Background: a two-stage scissor lift has this arm in its upper stage, one on each of two scissors. 2,000 a year.

- Three pivots in one line, 150 mm apart. At each, a steel spigot of 14 mm, 7 long, enters from the inboard side, and an M8 screw with a flanged head clamps it from outboard. The spigots must not turn in the arm; their bearings are in the neighbouring parts.
- The pivot spacing has to match the crossing arm's, or the scissor binds.
- The arm swings between 12.5 and 62 degrees from level.
- At the upper end, with the load off centre, it takes up to 225 N downward at the lowest angle, rising to 470 N at the highest as the roller there runs in under the load, and 45 N sideways when the robot brakes.
- Dry warehouse, open to view.

Clamping the spigots settles the thickness: a plate of 8 mm stands 1 mm proud of each 7 mm spigot, so the screw's flange presses on the arm and not on the pin.

I laser-cut it from S355, then drill and ream all three 14 mm eyes in one jig, which gives every arm the same spacing. The lead-ins are only 0.3 mm and leave the pins a wide shoulder to clamp on.

Bending peaks at the middle pin, so the arm is 38 high there and tapers to ends of 15 mm radius. At the lowest angle 225 N gives 33 Nm, and at the highest 470 N on its shorter lever gives the same, or 18 MPa beside the bore. The weak way is sideways, through the plate: 45 N × 150 mm / 256 mm³ = 26 MPa in the same place. Both are low, and the stiffness is welcome. A powder coat protects the surfaces that show.

The model, in FreeCAD:

```python
"""Roller arm."""

from math import asin, cos, sin, tan

import FreeCAD as App
import Part
from FreeCAD import Vector

Z = Vector(0, 0, 1)
BOTH = (-1, 1)  # the arm's two ends, and its two long edges
PIVOT_LEAD_IN = 0.3  # it leaves the pivots a wide shoulder
ARM_L, ARM_T, ARM_END_R, ARM_MID_R = 300, 8, 15, 19
SPIGOT_D = 14


def arm_outline():
    """Widest at the middle pin, where it is bent most."""
    lean = asin((ARM_MID_R - ARM_END_R) / (ARM_L / 2))
    (ex, ey), (mx, my) = [(x + r * sin(lean), r * cos(lean)) for x, r in ((ARM_L / 2, ARM_END_R), (0, ARM_MID_R))]
    crest = my + mx * tan(lean)
    edges = []
    for s in BOTH:
        edges.append(Part.Arc(Vector(s * ex, -s * ey, 0), Vector(s * (ARM_L / 2 + ARM_END_R), 0, 0), Vector(s * ex, s * ey, 0)).toShape())
        edges += Part.makePolygon([Vector(s * ex, s * ey, 0), Vector(0, s * crest, 0), Vector(-s * ex, s * ey, 0)]).Edges
    return Part.Face(Part.Wire(edges))


def arm_holes(*bores):
    """From the lower end to the upper; z = 0 is the inboard face, from which the spigots go in."""
    return [Part.makeCylinder(d / 2, ARM_T, Vector(k * ARM_L / 2, 0, 0)) for k, d in zip((-1, 0, 1), bores)]


ROLLER_ARM_HOLES = arm_holes(SPIGOT_D, SPIGOT_D, SPIGOT_D)

arm = arm_outline().extrude(Z * ARM_T)
arm = arm.cut(ROLLER_ARM_HOLES)

# lead-ins at both ends of the holes
rims = [e for e in arm.Edges if isinstance(e.Curve, Part.Circle) and abs(e.Curve.Radius - SPIGOT_D / 2) < 1e-6]
arm = arm.makeChamfer(PIVOT_LEAD_IN, rims)

result = arm
Part.show(result)
```
